- Drives the lead screw that opens and shuts a picking tool's two fingers.
- Sits at the screw's middle, on a 9 mm seat, 6 mm long, with a flat 4 mm from the axis.
- Meshes with an equal gear on the motor's shaft, 20.8 mm away; that gear is cut to match.
- With the fingers shut, the two nuts on the screw leave 8 mm between them, and a slide's corner comes within 12.3 mm of the screw's axis.
- Torque: 0.1 N m rated, 0.18 N m peak, at up to 400 rpm, both ways.
- Dry, little or no grease near the fruit.
- 20 a year.

Equal gears at 20.8 mm centres both have a 20.8 mm pitch circle. Module 0.8 gives exactly 26 teeth; module 1 would not give a whole number. The tips reach 11.2 mm, which clears the slide's corner by 1.1 mm.

The width is 6 mm, the length of the seat, and leaves 1 mm to each nut. At peak the tooth force is 0.18 / 0.0104 = 17 N, about 10 MPa at the root by 17 / (6 x 0.8 x 0.34). Brass C360 carries that easily, cuts cleanly and runs with little grease.

The blank is turned and the teeth are hobbed. The bore is broached with a flat to match the screw's, so the flat carries the torque and the glue only keeps the gear in place. There is no hub or set screw, as the gap between the nuts has no room for one.

CAD program (FreeCAD, mm):

```python
"""Screw gear. Its bore has a flat, as the lead screw's seat has."""

import math
import FreeCAD as App
import Part
from FreeCAD import Vector

RUN = 0.04
GEAR_MODULE = 0.8
GEAR_TEETH = 26
SCREW_GEAR_BORE = 8


def polar(r, angle):
    return Vector(r * math.cos(math.radians(angle)), r * math.sin(math.radians(angle)), 0)


GEAR_W = 6
GEAR_SEAT = 9
BACKLASH = 0.04


def gear_teeth():
    pitch = GEAR_MODULE * GEAR_TEETH / 2
    base, tip, root = pitch * math.cos(math.radians(20)), pitch + GEAR_MODULE, pitch - 1.25 * GEAR_MODULE
    involute = lambda r: math.tan(a := math.acos(min(base / r, 1))) - a
    half = lambda r: math.degrees((math.pi * GEAR_MODULE / 2 - BACKLASH) / (2 * pitch) + involute(pitch) - involute(r))
    step = 360 / GEAR_TEETH
    teeth = []
    for a in (k * step for k in range(GEAR_TEETH)):
        teeth += [
            Part.LineSegment(polar(root, a - half(base)), polar(base, a - half(base))),
            Part.Arc(*[polar(r, a - half(r)) for r in (base, pitch, tip)]),
            Part.Arc(*[polar(tip, a + s * half(tip)) for s in (-1, 0, 1)]),
            Part.Arc(*[polar(r, a + half(r)) for r in (tip, pitch, base)]),
            Part.LineSegment(polar(base, a + half(base)), polar(root, a + half(base))),
            Part.Arc(polar(root, a + half(base)), polar(root, a + step / 2), polar(root, a + step - half(base))),
        ]
    wire = Part.Wire([curve.toShape() for curve in teeth])
    return Part.Face(wire).extrude(Vector(0, 0, GEAR_W))


bore = Part.makeCylinder(GEAR_SEAT / 2 + RUN, GEAR_W)
flat = Part.makeBox(GEAR_SEAT, 2 * GEAR_SEAT, GEAR_W, Vector(SCREW_GEAR_BORE / 2 + RUN, -GEAR_SEAT, 0))

result = gear_teeth().cut(bore.cut(flat))
Part.show(result)
```
